Gas enters our vacuum chamber at the roof, and venting air at the rear wall. Each place needs a port for a hose fitting, and one part should serve both: 200 a year.

The walls are stainless 304, 5 mm thick at the roof and 6 at the rear, each with a 10 mm hole. The fittings have an M5 thread 5 mm long and a 2.5 mm bore. They seal by a ring on the port's outer face, under a shoulder up to 11.5 mm across.

Inside is vacuum, down to a few pascals, with oxygen plasma; outside is room air. The joint to the wall must be leak-tight and must not hold pockets of air that seep into the vacuum. The port also takes the torque of tightening the fitting.

In a 5 mm wall the fitting's thread would reach right through to the vacuum, so the port is a boss that stands on it. I turn it from 304, which welds to the wall and bears the plasma bare.

The boss is 16 mm across, so its face carries the whole 11.5 mm shoulder of the fitting. Below it a 9.8 mm spigot, 5 mm long, drops into the wall's hole and centres the port. It ends flush inside the roof and 1 mm short in the thicker rear wall, and is welded there from the inside. The crevice round it then opens to the room, not to the vacuum.

The thread is 6.5 mm deep for the fitting's 5. With a boss 14 mm high, that leaves 12.5 mm of metal between the thread and the welded end. The bore is 2.5 mm, like the fitting's, so it is no narrower, and it runs right through, so no air is trapped under the thread.

CAD program (CadQuery, mm):

```python
"""Gas port."""

import cadquery as cq

M5 = 5
WALL = 5
WELD_GAP = 0.2
BOSS_D, BOSS_H, BOSS_SPIGOT, GAS_BORE, PORT_DEPTH = 16, 14, 10, 2.5, 6.5  # M5 gas ports


def make_gas_port():
    return (
        cq.Workplane("XY")
        .circle(BOSS_D / 2)
        .extrude(BOSS_H)
        .union(cq.Workplane("XY").circle((BOSS_SPIGOT - WELD_GAP) / 2).extrude(-WALL))
        .faces(">Z")
        .workplane(origin=(0, 0, BOSS_H))
        .cboreHole(GAS_BORE, M5, PORT_DEPTH)
    )


result = make_gas_port()
```
